- Closes the gear side of a crawler's track unit, guides the belt's edge and carries the bracket that holds the unit.
- Datum: front bracket pivot on the track's centre line; x rearward, y away from the duct wall.
- It lies on a flat housing, which has a 9.5 mm hole behind each of the bracket's M5 threads as room for a nut, and runs from a seam at x -57 round the rear pulley at x 141.
- Belt: inner teeth reach in to 25.2 mm from the centre line, outer ribs out to 31.6 mm. The cover must stay inside the ribs.
- Gears pass through it: tip radii 11.9, 14.4 and 17.5 mm at x 87.9, 111.6 and 141.
- Bracket: M5 threads at (34, -4) and (-27, 0), and a locating pin at (-12, 0).
- A gear housing sits on top, with two 4 mm dowels at (99, ±14.5). Its four M2.5 screws pass through the cover at (121, ±15.1) and (156.1, ±15.1).
- Load from the bracket: about 540 N toward the wall, 200 N lengthwise.
- Dust and scraping; 120 a year.

Everything here lies in one plane, so the cover is a flat laser-cut blank with no bends. 5052 sheet resists corrosion, and at 2.28 mm it is thick enough for pressed-in nuts and for countersinks 1.35 mm deep.

The edge runs 27 mm from the centre line. It overlaps the belt's inner teeth by 1.8 mm, so the belt cannot wander off sideways, yet it stays 4.6 mm inside the ribs and off the duct.

Three joined round openings give each gear 0.5 mm beyond its tips and leave 9 mm of sheet beside the largest. Holes of 6.4 mm take two clinch nuts, and one of 5.5 mm a clinch pin, so the bracket has steel threads and a firm stop.

Twelve countersunk M2.5 screws round the edge spread the load into the housing and lie flush. The dowel holes are 4.3 mm, so the dowels locate the gear housing and not the sheet.

The part in CadQuery (millimetres):

```python
"""Gear side cover."""

from math import cos, radians, sin
import cadquery as cq

CLEAR = {2.5: 2.9, 3: 3.4, 4: 4.5, 5: 5.5, 6: 6.6, 10: 10.5}
SINK = 2.24  # ISO 10642 head, in diameters
BELT_PITCH = 10
BELT_TEETH = 74
PULLEY_TEETH = 18
CENTRES = (BELT_TEETH - PULLEY_TEETH) * BELT_PITCH / 2
DRIVE_X = 141
IDLER_X = DRIVE_X - CENTRES
COVER_T = 2.28
COVER_R = 27
SEAM_X = -57
NOTCH_FROM = -12
NOTCH_TO = -37
COVER_SCREW_R, COVER_END_ANGLE = 21.3, 45
OUTER_ROW, INNER_ROW = (-115, -88, -66, -48, -12, 24, 60, 96, 127), (-88, -22, 24, 60, 96, 127)
END_X, END_Y = COVER_SCREW_R * cos(radians(COVER_END_ANGLE)), COVER_SCREW_R * sin(radians(COVER_END_ANGLE))
REAR_PAIR = [(DRIVE_X + END_X, s * END_Y) for s in (-1, 1)]
COVER_SCREWS = [*[(x, -COVER_SCREW_R) for x in OUTER_ROW], *[(x, COVER_SCREW_R) for x in INNER_ROW], *[(IDLER_X - END_X, s * END_Y) for s in (-1, 1)],
                (IDLER_X - COVER_SCREW_R, 0), (DRIVE_X + COVER_SCREW_R, 0), (-77.5, 4)]
MAIN_COVER_SCREWS = [(x, y) for x, y in COVER_SCREWS if x > SEAM_X]
THUMB_AT, BRACKET_SCREW_AT = (34, -4), (-27, 0)
BRACKET_PIN_AT = (-12, 0)
MODULE = 1.25
PINION_TEETH = 17
MIDDLE_TEETH = 21
WHEEL_TEETH = 26
MIDDLE_X = DRIVE_X - MODULE * (MIDDLE_TEETH + WHEEL_TEETH) / 2
PINION_X = MIDDLE_X - MODULE * (MIDDLE_TEETH + PINION_TEETH) / 2
GEAR_COVER_SCREWS = [*REAR_PAIR, (121, -END_Y), (121, END_Y)]
GEAR_DOWELS = [(99, -14.5), (99, 14.5)]

TRACK_MID = (DRIVE_X + IDLER_X) / 2
GEARS = [(PINION_X, PINION_TEETH), (MIDDLE_X, MIDDLE_TEETH), (DRIVE_X, WHEEL_TEETH)]

MAIN_COVER = [(SEAM_X, -COVER_R), (CENTRES, -COVER_R), (CENTRES, COVER_R), (NOTCH_TO, COVER_R), (SEAM_X, NOTCH_FROM)]


def gear_room():
    room = cq.Workplane("XY")
    for x, teeth in GEARS:
        room = room.union(cq.Workplane("XY").center(x, 0).circle(MODULE * (teeth / 2 + 1) + 0.5).extrude(COVER_T))
    return room


cover = (
    cq.Workplane("XY")
    .center(TRACK_MID, 0)
    .slot2D(CENTRES + 2 * COVER_R, 2 * COVER_R)
    .extrude(COVER_T)
    .intersect(cq.Workplane("XY").polyline(MAIN_COVER).close().extrude(COVER_T))
)

cover = (
    cover.faces(">Z")
    .workplane(origin=(0, 0, COVER_T))
    .pushPoints([THUMB_AT, BRACKET_SCREW_AT])
    .hole(6.4)
    .pushPoints([BRACKET_PIN_AT])
    .hole(5.5)
    .pushPoints(GEAR_COVER_SCREWS)
    .hole(CLEAR[2.5])
    .pushPoints(GEAR_DOWELS)
    .hole(4.3)
    .pushPoints(MAIN_COVER_SCREWS)
    .cskHole(CLEAR[2.5], SINK * 2.5, 90)
)

result = cover.cut(gear_room())
```
